We need the part that carries a servo motor's front ball bearing in its cast aluminium flange. Take the flange's front face as datum.

- Flange: 67 mm H6 bore, running 20.5 mm back from the datum, with a counterbore 73.4 mm across and 2.5 mm deep at the front.
- Bearing: 62 mm outside, 16 mm wide, lying from 2 to 18 mm behind the datum. Its outer ring reaches in to 53.4 mm diameter.
- A clamping plate with a 61.98 mm spigot enters from the front and pushes the outer ring to the rear with up to 15 kN. This part must pass that force to the flange.

The bearing also brings 1.3 kN across the axis. The flange reaches 105 °C, and nothing may come loose or creep. 3,000 a year.

The trouble is heat. Cast aluminium outgrows steel by about 10e-6 x 67 x 85 = 0.057 mm at 105 °C, so a light press fit would vanish. I make the sleeve of C45 steel, like the bearing in its expansion, and 0.1 mm larger than the bore. Even the smallest sleeve in the largest bore starts with 0.07 mm.

The wall is 2.5 mm. Pressing closes it by some hundredths, so the seat is left small when the sleeve is turned from hollow bar, and is bored to 62.01 mm in the flange. The ring can then slide in by hand.

The clamping force runs through two steps. A lip at the rear, 2.5 mm thick and open to 56 mm, stops the ring. A collar of 73 x 2.5 mm at the front hands the force to the counterbore. The lip sees 15,000 / (π x 62 x 2.5) = 31 MPa in shear. Lead-ins of 0.5 mm help both pressing and fitting.

CAD program (build123d, mm):

```python
"""Front sleeve. The clamping plate presses the bearing's outer ring on the sleeve's lip, and the sleeve's collar passes that force to the flange."""

from build123d import *

LEAD_IN = 0.5
NECK_END = 20.5
SHOULDER_D = 56
FRONT_BEARING, FRONT_BEARING_AT = (30, 62, 16, 39.6), 2
SLEEVE_FIT = 0.1
RING_PLAY = 0.01
FRONT_SLEEVE_D, SLEEVE_COLLAR_D, SLEEVE_COLLAR_T = 67, 73, 2.5


def section(points):
    """Half section of a turned shape, from (diameter, z) points."""
    return Plane.XZ * Face(Wire.make_polygon([(d / 2, z) for d, z in points]))


FRONT_SLEEVE_OD, FRONT_SLEEVE_BORE = FRONT_SLEEVE_D + SLEEVE_FIT, FRONT_BEARING[1] + RING_PLAY
FRONT_SLEEVE_OUTSIDE = [(SLEEVE_COLLAR_D, 0), (SLEEVE_COLLAR_D, SLEEVE_COLLAR_T), (FRONT_SLEEVE_OD, SLEEVE_COLLAR_T), (FRONT_SLEEVE_OD, NECK_END - LEAD_IN), (FRONT_SLEEVE_OD - 2 * LEAD_IN, NECK_END)]
FRONT_SLEEVE_INSIDE = [(SHOULDER_D, NECK_END), (SHOULDER_D, FRONT_BEARING_AT + FRONT_BEARING[2]), (FRONT_SLEEVE_BORE, FRONT_BEARING_AT + FRONT_BEARING[2]), (FRONT_SLEEVE_BORE, LEAD_IN), (FRONT_SLEEVE_BORE + 2 * LEAD_IN, 0)]

with BuildPart() as sleeve:
    revolve(section(FRONT_SLEEVE_OUTSIDE + FRONT_SLEEVE_INSIDE), Axis.Z)

result = sleeve.part
```
